Four of these go on every skateboard truck, so the yearly number is 160,000. Each separates a spinning wheel bearing from something that stands still: the truck's cast aluminium end face on the inner side, a 12.7 mm hexagon nut on the outer.

Everything is centred on a 7.94 mm steel axle, and the part must slide over its 5/16 inch thread. The bearing is a 608: its inner ring is 8 mm in the bore and about 12 mm outside. Touch only that ring, never the shield beyond it. The aluminium face is flat from 9.4 to 16 mm across, with a shallow recess inside. The axle's layout allows 1 mm of length for each. A sideways slide pushes 500 N through the joint, in wet and grit.

A plain flat ring is enough, pierced and blanked from 1 mm DC01 strip in one stroke, which suits 160,000 a year. Tumbling takes off the burr that would otherwise hold the bearing out of square, and blackening slows rust.

The outside is 11.5 mm, just inside the bearing's 12 mm inner ring, so the shield stays free. The 8.1 mm bore clears the axle by 0.08 mm all round. That leaves a ring 1.7 mm wide, more than its thickness, which blanks cleanly.

On the aluminium side only the part outside the 9.4 mm recess bears: 34 mm². A 500 N slide presses 500 / 34 = 15 MPa there, well under what the casting can take.

CAD program (FreeCAD, mm):

```python
"""Axle washer."""

import FreeCAD as App
import Part
from FreeCAD import Vector

WASHER_D, WASHER_BORE, WASHER_T = 11.5, 8.1, 1

washer = Part.makeCylinder(WASHER_D / 2, WASHER_T)
bore = Part.makeCylinder(WASHER_BORE / 2, WASHER_T + 2, Vector(0, 0, -1))

result = washer.cut(bore)
Part.show(result)
```
